Design the cover for the electronics in a spraying drone's nose. It lives in sun, chemicals and hose water, and both satellite and radar signals must pass. 1,000 a year.

Datum: aircraft centreline, y back from the aircraft's centre, z up from the nose deck.
- Deck: M3 threads at (±70, -190, 0).
- Frame corners: tops at z = 40, with M3 threads at (±139, -258). They come out sideways beyond x = ±118, between y = -265 and the back, below z = 40.
- Flight controller inside: x ±59, y -277 to -211, up to z = 72.
- Radar inside: x ±42, z 13 to 51, its face at y = -306, looking forward.
- Two antennas on top, 24 mm across with M8 studs, based at (±98, -245, 98); 22 g each.
- The tank's front is at y = -190 above z = 40. The tank lifts out without tools.

It must come off with a hex key.

Sun and radio rule the material: ASA weathers well and lets both signals through. I injection-mould it with a 2.4 mm wall and 1.5° of draft on the sides, so that it draws off a core from below.

The back is closed by a wall at y = -196, 6 mm short of the tank. The roof rises from the brow to the back, above the flight controller. The radar looks through the flat front, whose upper part is recessed by 2 mm.

Wings reach out over the frame corners and rest on them at z = 40. Under the wings the sides are open, so the corners pass through. Screw wells in the wings and two tabs on the lower edge take four M3 screws. The tank's front stands over the tabs, so the tank must be lifted out before the cover comes off.

Each antenna stands on a round boss that widens downward, with an 8.4 mm hole for its stud. A slightly wider band, 8 mm high, runs round the lower edge.

CAD program (build123d, mm):

```python
"""Canopy. The nose deck, from which the brief measures z, is at z = 488 here."""

import functools
import math
from build123d import *

ARM_Z = 508
BAR_H = 40
FRAME_TOP, FRAME_BOTTOM = ARM_Z + BAR_H / 2, ARM_Z - BAR_H / 2
END_OUT = 260
CORNER_FLANGE_T = 5
NOSE_PLAN = [(58, -317), (122, -285), (129, -196)]
COVER_WALL, COVER_DRAFT = 2.4, 1.5
NOSE_BROW, NOSE_TOP = 554, 584
NOSE_RIM, NOSE_NOTCH = (0.8, 8), [(56, 0), (52, 4)]
WING_X, WING_Y, WING_TOP, WING_SCREW = 146, -265, 539, (139, 258)
ANTENNA_AT = (98, -245)
ANTENNA_Z = 586
ANTENNA_D = 24
NOSE_LUG = (70, -190)
UP = (0, 0, 1)


def tan(angle):
    return math.tan(math.radians(angle))


def mirrored_x(half):
    return [*half, *((-x, y, *radius) for x, y, *radius in reversed(half))]


def inset(outline, by):
    """An anticlockwise outline with every side moved inward."""
    moved = []
    for a, b, c in zip(outline[-1:] + outline[:-1], outline, outline[1:] + outline[:1]):
        m, n = (Vector(p[1] - q[1], q[0] - p[0]).normalized() for p, q in ((a, b), (b, c)))
        corner = Vector(b) + (m + n) * (by / (1 + m.dot(n)))
        moved.append((corner.X, corner.Y))
    return moved


def shape(outline):
    """A face from corners (x, y) or (x, y, radius)."""
    area = sum(a[0] * b[1] - a[1] * b[0] for a, b in zip(outline, outline[1:] + outline[:1]))
    with BuildSketch() as sketch:
        Polygon(*(p[:2] for p in (outline if area > 0 else outline[::-1])), align=None)
        for p in outline:
            if len(p) > 2:
                fillet(sketch.vertices().sort_by_distance((*p[:2], 0))[0], p[2])
    return sketch.sketch.face()


ACROSS = {"X": Plane.YZ, "Y": Plane.XZ, "Z": Plane.XY}


def prism(outline, axis, start, end, mode=Mode.ADD):
    """Extrudes an outline along an axis; its corners are (y, z), (x, z) or (x, y)."""
    way = -1 if axis == "Y" else 1
    extrude(ACROSS[axis].offset(way * start) * shape(outline), way * (end - start), mode=mode)


def spun(profile, at=(0, 0, 0), along=UP, mode=Mode.ADD):
    """Revolves a profile of corners (r, z) about an axis."""
    revolve(Plane(at, z_dir=along).location * (Plane.XZ * shape(profile)), Axis(at, along), mode=mode)


def post(at, d, z, draft=0, mode=Mode.ADD):
    """An upright round, d across at z[0], that narrows by its draft toward z[1]."""
    spun([(0, z[0]), (d / 2, z[0]), (d / 2 - abs(z[1] - z[0]) * tan(draft), z[1]), (0, z[1])], (*at, 0), mode=mode)


def lofted(rows, mode=Mode.ADD):
    """A faceted body through level outlines (z, corners)."""
    loft([Plane.XY.offset(z) * shape(outline) for z, outline in rows], ruled=True, mode=mode)


def drafted(outline, z, draft, mode=Mode.ADD):
    """An anticlockwise outline at z[0] that narrows by its draft toward z[1]."""
    lofted([(z[0], outline), (z[1], inset(outline, abs(z[1] - z[0]) * tan(draft)))], mode)


def oblong(x, y, *radius):
    return [(x[0], y[0], *radius), (x[1], y[0], *radius), (x[1], y[1], *radius), (x[0], y[1], *radius)]


def facet(a, b, c, wall=0):
    """Cuts away what lies above the plane through three points, and a wall under it."""
    normal = (Vector(b) - Vector(a)).cross(Vector(c) - Vector(a))
    split(bisect_by=Plane(a, z_dir=normal if normal.Z > 0 else -normal).offset(-wall), keep=Keep.BOTTOM)


def hood_profile(rise, wall):
    """The nose seen from the side: it curves from the brow up to the tank."""
    front, back = NOSE_PLAN[0][1], NOSE_PLAN[2][1]
    with BuildSketch(Plane.YZ) as profile:
        with BuildLine():
            roof = ThreePointArc((front, NOSE_BROW - 2 + rise / 2 - wall), ((front + back) / 2, NOSE_TOP - 9 + rise - wall), (back, NOSE_TOP + rise - wall))
            Polyline(roof @ 1, (back, FRAME_BOTTOM), (front, FRAME_BOTTOM), roof @ 0)
        make_face()
    return profile.sketch


@functools.cache
def canopy_body(wall=0):
    """The nose's outside, or the room inside it."""
    (brow_x, front), (cheek_x, cheek_y), (side_x, back) = NOSE_PLAN
    with BuildPart() as crest:
        extrude(hood_profile(5, wall), side_x, both=True)
        for s in (-1, 1):
            facet((s * 55, front, NOSE_BROW + 2), (s * 40, back, NOSE_TOP + 8), (s * 61, front, NOSE_BROW - 6), wall)
    with BuildPart() as body:
        extrude(hood_profile(0, wall), side_x + 1, both=True)
        add(crest.part)
        drafted(inset(mirrored_x(NOSE_PLAN), wall), (FRAME_BOTTOM, NOSE_TOP + 10), COVER_DRAFT, Mode.INTERSECT)
        for s in (-1, 1):
            facet((s * brow_x, front, NOSE_BROW - 4), (s * cheek_x, cheek_y, NOSE_BROW - 2), (s * 72, -285, 569), wall)
            facet((s * cheek_x, cheek_y, NOSE_BROW - 2), (s * side_x, back, 567), (s * 115, back, NOSE_TOP + 1), wall)
        panel = inset(mirrored_x([(41, 512), (56, NOSE_BROW + 6)]), -wall)
        with BuildPart(mode=Mode.SUBTRACT):
            prism(panel, "Y", front - 1, front + 12)
            drafted(inset(oblong((-100, 100), (front + 2, back)), wall), (FRAME_BOTTOM, NOSE_TOP), COVER_DRAFT, Mode.SUBTRACT)
        for s in (-1, 1):
            post((s * ANTENNA_AT[0], ANTENNA_AT[1]), ANTENNA_D + 6 - 2 * wall, (ANTENNA_Z - wall, NOSE_BROW), -8)
        drafted(inset(oblong((-WING_X, WING_X), (WING_Y, back - 2)), wall), (FRAME_TOP, WING_TOP - wall), 8)
        drafted(inset(mirrored_x(NOSE_PLAN), wall - NOSE_RIM[0]), (FRAME_BOTTOM, FRAME_BOTTOM + NOSE_RIM[1] - wall), COVER_DRAFT)
    return body.part


@functools.cache
def canopy_side_openings():
    """Where the frame's corners come out, under the wings, and the notch in the chin."""
    with BuildPart() as gaps:
        for x in ((-WING_X - 5, -118), (118, WING_X + 5)):
            drafted(oblong(x, (-END_OUT - CORNER_FLANGE_T - 3.5, NOSE_PLAN[2][1] + 6)), (FRAME_BOTTOM, FRAME_TOP), 3)
        prism(mirrored_x([(x, FRAME_BOTTOM + z) for x, z in NOSE_NOTCH]), "Y", NOSE_PLAN[0][1] - 3, NOSE_PLAN[0][1] + 5)
    return gaps.part


@functools.cache
def canopy_openings():
    with BuildPart() as pins:
        for s in (-1, 1):
            post((s * ANTENNA_AT[0], ANTENNA_AT[1]), 8.4, (ANTENNA_Z + 1, ANTENNA_Z - COVER_WALL))
            post((s * NOSE_LUG[0], NOSE_LUG[1]), 3.6, (FRAME_BOTTOM + COVER_WALL + 1, FRAME_BOTTOM))
            post((s * WING_SCREW[0], -WING_SCREW[1]), 3.6, (FRAME_TOP + 3, FRAME_TOP))
            post((s * WING_SCREW[0], -WING_SCREW[1]), 6.4, (FRAME_TOP + COVER_WALL, WING_TOP + 1), -2)
    return pins.part


with BuildPart() as canopy:
    add(canopy_body())
    add(canopy_body(COVER_WALL), mode=Mode.SUBTRACT)
    add(canopy_side_openings(), mode=Mode.SUBTRACT)
    for s in (-1, 1):
        x = s * NOSE_LUG[0]
        drafted(oblong((x - 7, x + 7), (NOSE_PLAN[2][1] - 1, NOSE_LUG[1] + 5)), (FRAME_BOTTOM, FRAME_BOTTOM + COVER_WALL), 2)
        post((s * WING_SCREW[0], -WING_SCREW[1]), 10, (FRAME_TOP, WING_TOP - 1), -2)
    add(canopy_openings(), mode=Mode.SUBTRACT)

result = canopy.part
```
